- For pulling open and pushing shut the large steel door of a hot parts washer.
- Position: on a flat upright face of the door, 370 mm wide, centred 1073 mm above the floor and 90 mm from the face's edge on the latch side.
- The door's skin is 2.5 mm thick; its inside can be reached when it is open.
- The skin gets nearly as hot as the solution, up to 80 °C. Knuckles must stay off it.
- Gloves are thick, wet and greasy. The door normally moves with less than 70 N; allow 300 N for a hard tug.
- Detergent drips and workshop dirt; it is wiped down often.
- Yearly need: 150.

Heat and greasy gloves decide this part more than strength does. I bend it from 20 mm round bar, thick enough to hold with a slippery glove. A 300 N tug gives only 300 × 215/4 / 785 = 21 MPa.

The legs are 215 mm apart, 195 mm clear, so the hand can take hold high or low. The bar's inner side stands 48 mm off the skin, which keeps gloved knuckles away from the hot sheet.

The bar is stainless 304, unpainted. Gloves would wear paint off, and 304 conducts heat only about a third as well as mild steel.

Each end is drilled 18 mm deep and tapped M8, so the screws come from inside the door and no heads show where the hand goes. An M8 × 16 screw through the 2.5 mm skin engages 13.5 mm and does not bottom. The bends have a 28 mm centreline radius.

The model, in FreeCAD:

```python
"""Door handle. The origin lies on the door's outer face, midway between the legs; x points up the door and z away from it."""

import math
import FreeCAD as App
import Part
from FreeCAD import Vector

HANDLE = (20, 215, 58, 28)  # rod, centres, height, bend
Z = Vector(0, 0, 1)


def drill(shape, d, depth, places, way=Z):
    return shape.cut([Part.makeCylinder(d / 2, depth, place, way) for place in places])


def bow_path(centres, height, radius):
    x = centres / 2
    low = height - radius
    inner = x - radius
    mid = radius * math.sqrt(0.5)
    curves = [
        Part.LineSegment(Vector(-x, 0, 0), Vector(-x, 0, low)),
        Part.Arc(Vector(-x, 0, low), Vector(-inner - mid, 0, low + mid), Vector(-inner, 0, height)),
        Part.LineSegment(Vector(-inner, 0, height), Vector(inner, 0, height)),
        Part.Arc(Vector(inner, 0, height), Vector(inner + mid, 0, low + mid), Vector(x, 0, low)),
        Part.LineSegment(Vector(x, 0, low), Vector(x, 0, 0)),
    ]
    return Part.Wire([curve.toShape() for curve in curves])


def bow(d, centres, height, radius):
    path = bow_path(centres, height, radius)
    section = Part.Wire([Part.makeCircle(d / 2, Vector(-centres / 2, 0, 0), Z)])
    return path.makePipeShell([section], True, False)


handle = bow(*HANDLE)
handle = drill(handle, 8, 18, [Vector(side * HANDLE[1] / 2, 0, 0) for side in (-1, 1)])

result = handle
Part.show(result)
```
